This is the mounting wall of a welded equipment box that hangs on the end of a bearing housing. All positions are (y, h) from the tilt axis. The sheet shell around it measures 322 x 302 inside, from (-209, -190) to (113, 112). Two of its corners are cut off, from (113, 68.8) to (35.5, 112) and from (-209, -163.1) to (-177.3, -190), and the one at (-209, 112) has a radius of 43. The housing offers M6 threads at (±14, 100), (±76.6, 64.3), (±100, 0), (±88, -50), (±88, -100) and (±76, -144). A disc 176 across turns in the wall's plane, and a valve block 124 wide passes through it from h -149 to -95. Switches are screwed on at (-112, ±31) and a terminal strip at (-188, ±58), all with M5; a cable post with an 8 mm stud is welded in at (-78, 90). The switches must hold their place. Coolant splashes the outside; 30 a year.

Switches, terminals and the cable loop hang on this wall, so it is a 5 mm plate of S235, which welds well. The thickness also gives the M5 screws a full 5 mm of thread in the plate itself, without nuts behind it. But these four threads and the post's hole go right through to the wet side, and left open they would let coolant creep into the box. So the screws are set with thread sealant, afresh each time one has been out, and the post is welded all round its foot, which shuts its hole.

One window serves both neighbours: a 180 mm circle, 2 mm clear of the turning disc, joined to an opening 130 wide that runs down to h -152, 3 mm clear of the valve block's sides and 1.8 mm clear of its lower corners. The narrowest lands, between the window and the four screw holes 100 mm from the axis, are 6.7 mm.

The outline follows the inside of the shell, so the plate squares up the sheet while it is welded. Twelve 6.6 mm holes take the housing's screws, and an 8.3 mm hole locates the cable post.

Laser cutting gives the outline and openings in one go. The threads are then drilled and tapped in a jig.

The model, in build123d:

```python
"""Box wall. X is the brief's y and Y its h, both from the tilt axis; the face toward the housing is at z = 0."""

from math import cos, radians, sin, tan
from typing import NamedTuple
from build123d import *

PX = (1, 0, 0)
PY = (0, 1, 0)
PZ = (0, 0, 1)
CUT = Mode.SUBTRACT
STANDING = (Align.CENTER, Align.CENTER, Align.MIN)
G18, G38, UNF34 = 9.73, 16.66, 19.05  # ISO 228 G1/8 and G3/8; 3/4-16 UNF
PITCH = {3: 0.5, 4: 0.7, 5: 0.8, 6: 1, 8: 1.25, 10: 1.5, 12: 1.75, 16: 1.5, 32: 1.5, G18: 0.907, G38: 1.337, UNF34: 1.588}
CLEARANCE = {3: 3.4, 4: 4.5, 5: 5.5, 6: 6.6, 8: 9, 10: 11, 12: 13.5}
COUNTERBORE = {4: 8, 5: 10, 6: 11, 8: 14, 10: 18, 12: 20}


class Holes(NamedTuple):
    """Like holes: their mouths, the drill's way, and a counterbore's (diameter, depth). With a pitch they are tapped."""

    places: list
    along: tuple
    d: float
    depth: float
    pitch: float = 0
    counterbore: tuple = ()
    ream: bool = False  # H7: reamed, or bored
    lead_in: float = 0
    slope: float = 45  # of the lead-in, to the hole's axis


def tapped(places, along, d, depth):
    return Holes(places, along, d, depth, PITCH[d])


def clear(places, along, screw, depth, sunk=0):
    return Holes(places, along, CLEARANCE[screw], depth, counterbore=(COUNTERBORE[screw], sunk) if sunk else ())


def polar(r, angle):
    return r * cos(radians(angle)), r * sin(radians(angle))


def fanned(r, angles, middle=0):
    return [polar(r, middle + angle) for angle in angles]


def grid(us, vs):
    return [(u, v) for u in us for v in vs]


def both(*sizes):
    return [side * size for size in sizes for side in (-1, 1)]


def shifted(points, by):
    return [(u + by[0], v + by[1], *rest) for u, v, *rest in points]


def on(axis, level, points):
    """Points of a face across that axis, as places: X takes (y, z), Y takes (x, z), Z takes (x, y)."""
    return [{"X": (level, u, v), "Y": (u, level, v), "Z": (u, v, level)}[axis] for u, v in points]


def rectangle(u0, u1, v0, v1, r=0):
    return [(u0, v0, r), (u1, v0, r), (u1, v1, r), (u0, v1, r)]


def inset(corners, by, closed=True):
    """Corners (u, v, radius) of a line that runs anticlockwise, moved inward."""
    moved = []
    for k, (u, v, r) in enumerate(corners):
        legs = [(corners[j - 1], corners[j % len(corners)]) for j in (k, k + 1) if closed or 0 < j < len(corners)]
        normals = [Vector(a[1] - b[1], b[0] - a[0]).normalized() for a, b in legs]
        step = (normals[0] + normals[-1]) * (by / (1 + normals[0].dot(normals[-1])))
        moved.append((u + step.X, v + step.Y, r and max(r - by, 2)))
    return moved


def outline(corners):
    with BuildSketch() as sketch:
        Polygon(*[corner[:2] for corner in corners], align=None)
        for u, v, *radius in corners:
            if any(radius):
                fillet(sketch.vertices().sort_by_distance((u, v, 0))[0], radius[0])
    return sketch.sketch


def prism(axis, section, start, end, mode=Mode.ADD):
    """Extrudes a sketch, or a list of corners, along that axis of the open part."""
    plane, way = {"X": (Plane.YZ.offset(start), PX), "Y": (Plane.XZ.offset(-start), PY), "Z": (Plane.XY.offset(start), PZ)}[axis]
    extrude(plane * (outline(section) if isinstance(section, list) else section), amount=end - start, dir=way, mode=mode)


def drill(*groups):
    """Cuts holes in the open part. The drill goes two pitches deeper than the tap."""
    for holes in groups:
        with Locations(*[Plane(place, z_dir=holes.along) for place in holes.places]):
            Cylinder(holes.d / 2, holes.depth, align=STANDING, mode=CUT)
            if holes.pitch:
                Cylinder(round(holes.d - holes.pitch, 1) / 2, holes.depth + 2 * holes.pitch, align=STANDING, mode=CUT)
            if holes.counterbore:
                Cylinder(holes.counterbore[0] / 2, holes.counterbore[1], align=STANDING, mode=CUT)
            if holes.lead_in:
                Cone(holes.d / 2 + holes.lead_in, holes.d / 2 - holes.lead_in, 2 * holes.lead_in / tan(radians(holes.slope)), align=STANDING, mode=CUT)


SHEET = 2
SPACER_EARS = fanned(100, both(90, 50), 90)
SPACER_SCREWS = grid(both(14), [100]) + SPACER_EARS + grid(both(88), [-50, -100]) + grid(both(76), [-144])
POST_STUD = (8, 10.5)
BOX_FRONT, BOX_BACK, BOX_TOP, BOX_BOTTOM = -211, 115, 114, -192
BOX_OUTLINE = [(BOX_BACK, 70, 12), (36, BOX_TOP, 12), (BOX_FRONT, BOX_TOP, 45), (BOX_FRONT, -164, 12), (-178, BOX_BOTTOM, 12), (BOX_BACK, BOX_BOTTOM, 6)]
BOX_PLATE_T = 5
SPACER_WINDOW = 180
MANIFOLD_HALF = 62
MANIFOLD_H = (-149, -95)
SWITCH_BLOCK_Y = (-118, -106)
SWITCH_BLOCK_SCREWS = grid([sum(SWITCH_BLOCK_Y) / 2], both(31))
FIXED_POST = (-78, 90)
BOX_WALL_HOLES = clear(on("Z", -BOX_PLATE_T, SPACER_SCREWS), PZ, 6, BOX_PLATE_T)
STRIP_AT = (-188, 0)
STRIP_SCREWS = grid([0], both(58))
# These go through to the wet side: the screws are set with thread sealant, and the post is welded all round its foot
BOX_WALL_TAPS = tapped(on("Z", -BOX_PLATE_T, SWITCH_BLOCK_SCREWS + shifted(STRIP_SCREWS, STRIP_AT)), PZ, 5, BOX_PLATE_T)
POST_HOLE = Holes(on("Z", -BOX_PLATE_T, [FIXED_POST]), PZ, POST_STUD[0] + 0.3, BOX_PLATE_T)


def spacer_window():
    with BuildSketch() as window:
        Circle(SPACER_WINDOW / 2)
        add(outline(rectangle(-MANIFOLD_HALF - 3, MANIFOLD_HALF + 3, MANIFOLD_H[0] - 3, 0, 6)))
    return window.sketch


with BuildPart() as wall:
    prism("Z", inset(BOX_OUTLINE, SHEET), -BOX_PLATE_T, 0)
    prism("Z", spacer_window(), -BOX_PLATE_T, 0, CUT)
    drill(BOX_WALL_HOLES, BOX_WALL_TAPS, POST_HOLE)

result = wall.part
```
